- The soft mouth of a robot face: an upper and a lower lip that follow two moving corners.
- Datum: centre of the mouth.
- Corner pads begin 72 mm either side and are 23 mm high there. Each has a glue ledge reaching 10 mm inward, 3 mm below the pad's front.
- Motion: each corner swings by up to 30° either way about its upright base axis, which takes it up to 13 mm outward or 10 mm inward, and turns by up to 45° either way, thousands of times.
- A corner's base servo lasts at 43 N mm and has a lever of 25 mm, so the lips may pull with no more than 1.7 N.
- They must spring back to shape by themselves and look red from 2 m.
- The workshop prints rigid plastics only and pays for no moulds.
- 10 a year, plus spares.

A pull of 1.7 N is very little. An uncut loop of 40 Shore A rubber, with two lips of 9.8 x 3 mm and 124 mm free between the glue ledges, would need 2 x 29 mm² x 1.65 MPa x 21 % = 20 N to stretch by 26 mm.

So the lips bend instead of stretching. Fifteen slits cross each lip at 4.5 mm pitch, from the inner and outer edge in turn, and leave webs of 2.5 mm. The lip opens like a concertina, at an estimated 1 N. Each slit is 0.8 mm wide and ends in a 2 mm hole, which spreads the strain where a tear would start. That strain is estimated at 70 %, so life has to be tested. When both corners come in by 10 mm, the slits can take up 15 x 0.8 = 12 mm at most, and the lips bow for the rest.

The slits stop 31.5 mm from the middle, which leaves the glued ends whole. Red natural rubber sheet of 3 mm, cut by laser, needs no mould and makes spares easy.

The part in FreeCAD (millimetres):

```python
"""Lips. Slits from the inner and the outer edge in turn let each lip open like a concertina. The widest grin, with the ends spread by 30 degrees and turned by 45,
takes 1 N: 24 N mm at a base servo and 29 at a corner servo, of 43 lasting. It stretches the rubber at the slits' ends by 70 %."""

import math
import FreeCAD as App
import Part
from FreeCAD import Vector

SIDES = (-1, 1)  # the viewer's left and right
Z = Vector(0, 0, 1)
LIPS_T = 3
LIPS_H, LIPS_SEAM = 20.3, (72, 11.5)  # the loop's outer edge: in the middle, and where it meets a pad
LIPS_OPEN_H, LIPS_CORNER, LIPS_CORNER_DEPTH = 10.5, (69.5, 0.8), 0.6  # its inner edge, likewise
LIP_SLITS, LIP_SLIT_PITCH, LIP_SLIT_W, LIP_WEB = 15, 4.5, 0.8, 2.5
LIP_SLIT_EYE = 2  # each slit ends in a round hole, so that the rubber doesn't tear there


def lips_outline():
    (seam_x, seam_y), (corner_x, corner_y) = LIPS_SEAM, LIPS_CORNER
    outer, inner = [], []
    for s in SIDES:
        outer.append(Part.Arc(Vector(s * seam_x, s * seam_y), Vector(0, s * LIPS_H), Vector(-s * seam_x, s * seam_y)).toShape())
        outer.append(Part.LineSegment(Vector(-s * seam_x, s * seam_y), Vector(-s * seam_x, -s * seam_y)).toShape())
    for s in SIDES:
        inner.append(Part.Arc(Vector(s * corner_x, s * corner_y), Vector(0, s * LIPS_OPEN_H), Vector(-s * corner_x, s * corner_y)).toShape())
        inner.append(Part.Arc(Vector(-s * corner_x, s * corner_y), Vector(-s * (corner_x + LIPS_CORNER_DEPTH), 0),
                              Vector(-s * corner_x, -s * corner_y)).toShape())
    return Part.Face(Part.Wire(outer)).cut(Part.Face(Part.Wire(inner)))


def arch(crown, end, x):
    """The height at x of an arc that runs from (0, crown) down to the point end."""
    radius = (end[0] ** 2 + (crown - end[1]) ** 2) / (2 * (crown - end[1]))
    return crown - radius + math.sqrt(radius ** 2 - x ** 2)


def slit(x, y, way):
    """A slit with its eye at (x, y), which runs from there along y, up or down as way is 1 or -1."""
    eye_r, half_w = LIP_SLIT_EYE / 2, LIP_SLIT_W / 2
    neck = y + way * math.sqrt(eye_r ** 2 - half_w ** 2)
    end = y + way * LIPS_OPEN_H
    left, right = Vector(x - half_w, neck), Vector(x + half_w, neck)
    eye = Part.Arc(left, Vector(x, y - way * eye_r), right).toShape()
    sides = Part.makePolygon([right, Vector(x + half_w, end), Vector(x - half_w, end), left])
    return Part.Face(Part.Wire([eye] + sides.Edges)).extrude(Z * LIPS_T)


slits = []
for k in range(LIP_SLITS):
    x = (k - LIP_SLITS // 2) * LIP_SLIT_PITCH
    edge, outward = (arch(LIPS_OPEN_H, LIPS_CORNER, x), 1) if k % 2 else (arch(LIPS_H, LIPS_SEAM, x), -1)
    root = edge + outward * (LIP_WEB + LIP_SLIT_EYE / 2)
    for s in SIDES:
        slits.append(slit(x, s * root, s * outward))

lips = lips_outline().extrude(Z * LIPS_T).cut(slits)

result = lips
Part.show(result)
```
